- Closes the top of a robot's wrist and carries its keypad; 400 a year.
- Datum: where the keypad's face meets the barrel's axis. The face leans 10° to the front.
- The outside runs on from the barrel: Ø83 at 38 mm below the datum along its axis, in a smooth arc to Ø72 at 12 above.
- The housing's seat is parallel to the face, 13 below. It has a Ø64 opening whose catch edge lies 2.5 under the seat. A foam bead fills a 1 mm seam.
- Keypad mat: Ø61 × 2.5, flush with the face, held by eight Ø2.5 studs on Ø53. Nine keys, one central and eight on Ø44, have Ø7.5 collars under the mat and need room to move.
- Circuit board: Ø54, top at 8.5 below the face, three 2.2 mm tapping screws on Ø24.
- No screw heads may show. Knocks, wiping, IP54.

Sculpted outside, hooks and bosses in one piece point to injection moulding. PC-ABS takes knocks and paint. Two slides form the outside and the hook grooves.

Four hooks, 10 mm wide, reach through the Ø64 opening and catch under its edge by 0.6 mm, so no screw shows. The foam bead pushes back and keeps them seated.

The mat lies in a recess of Ø60.4, which squeezes it at the rim. Under it 2 mm of plastic remains, pierced by nine Ø12 holes that clear the key collars and by eight Ø2.6 holes for the studs. Three tapered bosses set the board at its depth; their 1.7 mm holes take the tapping screws.

The side wall is about 2.4 mm thick at its thinnest. The top edge is rounded to R4 for hands. Inside, R1.25 where the wall meets the top, R1 in the recess and R0.5 at the roots of hooks and bosses relieve the corners.

With a flat ceiling the top would be 4.5 mm thick round the recess, about twice its neighbours, and would sink where it shows. So this ring is hollowed from below by 2 mm, between the hooks' roots and the side wall, which leaves 2.5 mm. The wall between recess and hollow is 3.2 mm thick, since the hooks and their root radii stand under it. Where this wall meets the top of the hollow, the corner is still sharp as drawn, and a knock could start a crack there. Before the mould is cut, it must be rounded to R0.5, like the hooks' roots.

The part in CadQuery (millimetres):

```python
"""Wrist cap."""

import math
import cadquery as cq

COVER_WALL, COVER_SEAM = 2.5, 1
CATCH_SKIM = 1  # the rebate that is milled under a deck for the hooks
HOOK_WIDTH, HOOK_THICKNESS, HOOK_BARB, HOOK_LAND, HOOK_NOSE = 10, 1.8, 0.6, 1.3, 1.8
HOOK_PLAY, HOOK_HEIGHT, HOOK_CAP_DRAFT = 0.15, 50, 0.018
WRIST_WALL = 3.5  # the housing under the cap
TOOL_BARREL = ((-50, 72), (0, 83), (65, 80.5))  # (place, diameter)
PAD_Z, PAD_TILT, PAD_CAP, PAD_EDGE = -38, 10, 13, 4
PAD_WINDOW, PAD_DIAMETER, PAD_THICKNESS = 64, 61, 2.5
KEY_CIRCLE, KEY, KEYS = 44, 6, 8
BOARD_DEPTH, SCREW_CIRCLE = 8.5, 24
SQUEEZE, STUD, STUD_CIRCLE = 0.3, 2.5, 53
CAP_ROOM = ((76, 3), (73, 1.7))  # (diameter, offset to the front) of the wrist cap's mouth and ceiling
CAP_PLATE = 66.8  # diameter of the plate under the keypad, with room for the hooks' roots; round it the top is hollowed, so that it doesn't sink
# inside the wrist cap's wall, in the keypad's recess, and at the roots of hooks and bosses
FILLET_WALL, FILLET_RECESS, FILLET_ROOT = COVER_WALL / 2, 1, 0.5


def hook(window, deck, draft):
    """A tapered finger that reaches down through a round window; its groove is cut afterwards."""
    r, sweep = window / 2 + HOOK_BARB, 2 * math.degrees(HOOK_WIDTH / window)
    land, lean = -deck - HOOK_LAND, HOOK_HEIGHT * draft
    finger = (
        cq.Workplane("XZ")
        .polyline([
            (r - HOOK_THICKNESS - lean, HOOK_HEIGHT),
            (r - HOOK_THICKNESS, land - HOOK_NOSE),
            (r - HOOK_BARB - 0.5, land - HOOK_NOSE),
            (r, land),
            (r + lean, HOOK_HEIGHT),
        ])
        .close()
        .revolve(2 * sweep, (0, 0), (0, 1))
        .rotate((0, 0, 0), (0, 0, 1), -sweep)
    )
    length = 1.5 * HOOK_HEIGHT
    wide = HOOK_WIDTH / 2 + 1
    narrow = wide - length * math.tan(math.radians(1))
    sides = (
        cq.Workplane("YZ")
        .polyline([
            (-wide, HOOK_HEIGHT),
            (-narrow, HOOK_HEIGHT - length),
            (narrow, HOOK_HEIGHT - length),
            (wide, HOOK_HEIGHT),
        ])
        .close()
        .extrude(window)
    )
    return finger.intersect(sides)


def tool_barrel():
    (top, top_d), (waist, waist_d), (end, end_d) = TOOL_BARREL
    return (
        cq.Workplane("XZ")
        .moveTo(top_d / 2, top)
        .lineTo(0, top)
        .lineTo(0, end)
        .lineTo(end_d / 2, end)
        .lineTo(waist_d / 2, waist)
        .tangentArcPoint((top_d / 2, top), relative=False)
        .close()
        .revolve(360, (0, 0), (0, 1))
    )


def pad_disc(d):
    """The recess that grips the keypad's mat."""
    return (
        cq.Workplane("XY")
        .circle(d / 2)
        .extrude(-PAD_THICKNESS)
        .faces("<Z")
        .edges()
        .fillet(FILLET_RECESS)
    )


(mouth_d, mouth_x), (ceiling_d, ceiling_x) = CAP_ROOM
plate_depth = PAD_THICKNESS + 2
room = (
    cq.Workplane("XY", origin=(mouth_x, 0, -PAD_CAP))
    .circle(mouth_d / 2)
    .workplane(offset=PAD_CAP - PAD_THICKNESS)
    .center(ceiling_x - mouth_x, 0)
    .circle(ceiling_d / 2)
    .loft(combine=True)
    .faces(">Z")
    .edges()
    .fillet(FILLET_WALL)
)
plate = cq.Solid.makeCone(CAP_PLATE / 2, CAP_PLATE / 2 + 0.1, plate_depth, cq.Vector(0, 0, -plate_depth))
room = room.cut(cq.Workplane(obj=plate))  # leaves the plate

deck = WRIST_WALL - CATCH_SKIM
groove = (
    cq.Workplane("XY", origin=(0, 0, -deck))
    .circle(PAD_WINDOW)
    .circle(PAD_WINDOW / 2 - HOOK_PLAY)
    .extrude(deck + COVER_SEAM)
)
above = (
    cq.Workplane("XY", origin=(0, 0, PAD_CAP - PAD_THICKNESS - 1))
    .rect(200, 200)
    .extrude(HOOK_HEIGHT)
)
catch = (
    hook(PAD_WINDOW, deck, HOOK_CAP_DRAFT)
    .cut(groove)
    .cut(above)
    .translate((0, 0, -PAD_CAP))
)

cap = (
    tool_barrel()
    .translate((0, 0, -PAD_Z))
    .rotate((0, 0, 0), (0, 1, 0), PAD_TILT)
    .rotate((0, 0, 0), (1, 0, 0), 180)
    .intersect(cq.Workplane("XY").rect(200, 200).extrude(COVER_SEAM - PAD_CAP))
    .faces(">Z")
    .edges()
    .fillet(PAD_EDGE)
    .cut(room)
    .cut(pad_disc(PAD_DIAMETER - 2 * SQUEEZE))
)

boss = cq.Solid.makeCone(2.6, 2.75, BOARD_DEPTH - PAD_THICKNESS)
bosses = (
    cq.Workplane("XY", origin=(0, 0, -BOARD_DEPTH))
    .polarArray(SCREW_CIRCLE / 2, 0, 360, 3)
    .eachpoint(lambda spot: boss.moved(spot), True)
)
cap = cap.union(bosses)
for angle in (45, 135, 225, 315):
    cap = cap.union(catch.rotate((0, 0, 0), (0, 0, 1), angle))

ceiling = max(cap.faces("|Z").vals(), key=lambda face: face.Area())
roots = [edge for root in ceiling.innerWires() for edge in root.Edges()]
cap = cap.newObject(roots).fillet(FILLET_ROOT)

# keys
keys = (
    cq.Workplane("XY")
    .circle(KEY)
    .polarArray(KEY_CIRCLE / 2, 0, 360, KEYS)
    .circle(KEY)
    .extrude(-plate_depth)
)
# studs
studs = (
    cq.Workplane("XY")
    .polarArray(STUD_CIRCLE / 2, 180 / KEYS, 360, KEYS)
    .circle((STUD + 0.1) / 2)
    .extrude(-plate_depth)
)
# board screws
board_screws = (
    cq.Workplane("XY")
    .polarArray(SCREW_CIRCLE / 2, 0, 360, 3)
    .circle(1.7 / 2)
    .extrude(-BOARD_DEPTH)
)

result = cap.cut(keys).cut(studs).cut(board_screws)
```
